- A castor fork for a powered wheelchair; 600 a year.
- Wheel: 196 mm diameter, 45 mm wide, on an 8 mm axle bolt. Its hub and spacers fill 54 mm.
- Datum: the swivel axis, at the face where the fork meets its stem. The axle lies 131 mm below that face and 36 mm to one side of the axis.
- The stem's 12 mm threaded shank passes down through the fork. A hexagon, 24 mm across flats, bears from above; a 24 mm washer and an M12 nut clamp from below. The shank reaches 25 mm below the face.
- The fork turns full circle, 5 mm below a fixed block.
- Worst load: 630 N level at the axle, when the wheel meets a kerb, with about 300 N of weight.
- Indoor use, wet floors at times.

One bent strip does the whole job without a weld. It is cut by laser from 6 mm 5052-H32, an alloy that bends well, then bent on an inside radius of 9 mm, drilled in line and anodised.

The crown stays flat over 25 mm, so the whole 24 mm washer bears on it. From there the legs splay out to a 54 mm gap, which leaves 4.5 mm each side of the tyre. They also lean 17° to reach the 36 mm trail. The shank's end clears the tyre by about 12 mm.

The kerb governs. The wheel trails behind the swivel axis, so the weight adds to the kerb's push, and together they twist each half of the crown with (630 × 0.128 + 300 × 0.036) / 2 = 46 N m. In a strip 33 mm wide that would be about 130 MPa of shear at the washer's edge, which counts as 226 MPa in tension, against a yield of 193. Such a crown would be 17% over its yield, and would take a set there. So the strip is 45 mm wide: the shear is then 46,000 / (0.305 × 45 × 6²) = 93 MPa, which counts as about 160 in tension. The crown must still be tested.

A second pair of axle holes lies 21 mm further down the legs.

The model, in FreeCAD:

```python
"""Fork."""

import math
import FreeCAD as App
import Part
from FreeCAD import Vector


def polar(point, length, angle):
    return point[0] + length * math.cos(math.radians(angle)), point[1] + length * math.sin(math.radians(angle))


def bearing_of(a, b):
    return math.degrees(math.atan2(b[1] - a[1], b[0] - a[0]))


def spot(frame, u=0.0, v=0.0):
    """A point of a frame, in the side view."""
    return polar(polar(frame[0], u, frame[1]), v, frame[1] + 90)


CLEAR = {3: 3.4, 4: 4.5, 5: 5.5, 6: 6.6, 8: 9, 12: 12.5}
CASTOR_BLOCK_Z = 234
STEM_COLLAR = 5
CASTOR_D = 196
TRAIL = 36
FORK_TOP = CASTOR_BLOCK_Z - STEM_COLLAR
FORK_DROP = FORK_TOP - CASTOR_D / 2
FORK_SHEET, FORK_STRIP, FORK_CROWN, FORK_GAP, FORK_KINK, FORK_TAIL = 6, 45, 45, 54, 43, 34  # the strip is so wide because a kerb twists the crown
FORK_BEND = 1.5 * FORK_SHEET  # inside radius; between the bends the crown is flat under the whole washer
DOWN = Vector(0, 0, -1)
YZ = App.Rotation(Vector(1, 1, 1), 120)  # x along y, normal +x
XZ = App.Rotation(Vector(1, 0, 0), 90)  # x along x, normal -y


def outline(*corners):
    """A face through corners (x, y) or (x, y, radius)."""
    points, ends = [Vector(c[0], c[1], 0) for c in corners], []
    for k, corner in enumerate(corners):
        here, radius = points[k], corner[2] if len(corner) > 2 else 0
        back, on = (points[k - 1] - here).normalize(), (points[(k + 1) % len(points)] - here).normalize()
        half = back.getAngle(on) / 2
        reach = radius / math.tan(half)
        middle = here + (back + on).normalize() * (radius * (1 / math.sin(half) - 1)) if radius else None
        ends.append((here + back * reach, middle, here + on * reach))
    edges = []
    for k, (start, middle, end) in enumerate(ends):
        if middle is not None:
            edges.append(Part.Arc(start, middle, end).toShape())
        following = ends[(k + 1) % len(ends)][0]
        if (following - end).Length > 1e-4:
            edges.append(Part.LineSegment(end, following).toShape())
    return Part.Face(Part.Wire(edges))


def beside(path, by, radius=0, thickness=0):
    """The corners of a path, moved to its left, each with the radius that it then has. A corner's third number is its own inside radius."""
    ways = [bearing_of(a, b) for a, b in zip(path, path[1:])]
    corners = [polar(path[0], by, ways[0] + 90)]
    for point, come, go in zip(path[1:], ways, ways[1:]):
        turn = (go - come + 180) % 360 - 180
        middle = (point[2] if len(point) > 2 else radius) + thickness / 2
        corners.append((*polar(point, by / math.cos(math.radians(turn / 2)), come + turn / 2 + 90), middle - by * math.copysign(1, turn)))
    return [*corners, polar(path[-1], by, ways[-1] + 90)]


def bent_strip(path, thickness, radius):
    """The section of a strip along a path of corners, bent to that inside radius."""
    return outline(*beside(path, thickness / 2, radius, thickness), *beside(path, -thickness / 2, radius, thickness)[::-1])


def raise_(face, low, high, plane):
    """Extrudes a sketch from one height of a plane to another."""
    normal = plane.multVec(Vector(0, 0, 1))
    face.Placement = App.Placement(normal * low, plane)
    return face.extrude(normal * (high - low))


def bore(shape, at, along, d, depth):
    return shape.cut(Part.makeCylinder(d / 2, depth, at, along))


FORK_CROWN_DEPTH = 2 * FORK_SHEET + 1
FORK_LEAN = math.degrees(math.atan2(TRAIL, FORK_DROP - FORK_CROWN_DEPTH))
FORK_LEG = ((TRAIL, -FORK_DROP), FORK_LEAN - 90)
FORK_HOLES = [spot(FORK_LEG, 0), spot(FORK_LEG, 21)]
FORK_PATH = [(k * y / 2, z) for k in (-1, 1) for y, z in [(FORK_GAP + FORK_SHEET, -FORK_DROP - FORK_TAIL - 10), (FORK_GAP + FORK_SHEET, -FORK_KINK), (FORK_CROWN, -FORK_SHEET / 2)][::-k]]


def fork_side_view():
    half = FORK_STRIP / 2
    across = half * math.cos(math.radians(FORK_LEAN))
    return [(-half, 1), (-half, -FORK_CROWN_DEPTH), (*spot(FORK_LEG, FORK_TAIL, -across), 4), (*spot(FORK_LEG, FORK_TAIL, across), 4), (half, -FORK_CROWN_DEPTH), (half, 1)]


fork = raise_(bent_strip(FORK_PATH, FORK_SHEET, FORK_BEND), -FORK_STRIP, 3 * FORK_STRIP, YZ)
fork = fork.common(raise_(outline(*fork_side_view()), -FORK_GAP, FORK_GAP, XZ))
fork = bore(fork, Vector(0, 0, 1), DOWN, CLEAR[12], FORK_SHEET + 3)
for x, z in FORK_HOLES:
    fork = bore(fork, Vector(x, -FORK_GAP, z), Vector(0, 1, 0), 8.3, 2 * FORK_GAP)

result = fork.removeSplitter()
Part.show(result)
```
